A steel plunger in a breaker's trip coil has to shoot up 4 mm on a short circuit, after years at rest. Design the guide that it runs in, 40,000 a year.

On the plunger's axis, z = 0 is its resting face, in mm. Its head is 4.8 in diameter and 6 long, with a thinner stem above. A spring, 4.9 outside, stands on the head and reaches up to an iron yoke at z 20.1, which also closes the guide's top. The yoke's lower leg, z 3.3 to 4.3, has a 6.9 hole through which the guide is pushed in from below. The coil round it is 7.0 inside, from z 5.1 to 19.3, and carries 60 A. A housing rib lies below at z -1.3. The guide must insulate, and must not shield the magnetic field.

Plastic does both jobs asked: it insulates the coil from the plunger and lets the field through. Unfilled, flame-retardant nylon slides well on steel, and it fills the thin wall that the 7.0 mm coil leaves.

The guide is a cup 21.3 mm long. Its floor, 1.2 mm thick, is the plunger's rest and ends 0.1 mm above the housing rib; its rim meets the yoke. Trapped between the two, it needs no fixing.

Both walls have 0.5° of draft, wide at the open end. The bore goes from 5.45 mm at the rim to 5.1 at the floor, so even there the head has 0.15 mm on each side. The outside goes from 6.8 mm to about 6.4 and so passes the 6.9 mm hole narrow end last. As both tapers match, the wall stays near 0.68 mm and cools evenly.

CAD program (FreeCAD, mm):

```python
"""Coil tube."""

import math

import FreeCAD as App
import Part
from FreeCAD import Vector

DRAFT = 0.5
PLUNGER_Y = -19.8
TUBE_D = 6.8
YOKE_PATH = [(28.5, 0.8), (41.3, 0.8), (41.3, -16), (28.5, -16)]
YOKE_T = 1


def post(d, z0, z1, draft=DRAFT):
    """Round boss or core that narrows from z0 down to z1."""
    height = z0 - z1
    end_r = d / 2 - height * math.tan(math.radians(draft))
    return Part.makeCone(end_r, d / 2, height, Vector(0, 0, z1))


top = YOKE_PATH[0][1] - YOKE_T / 2 - PLUNGER_Y
tube = post(TUBE_D, top, -1.2)
tube = tube.cut(post(5.45, top, 0))

result = tube
Part.show(result)
```
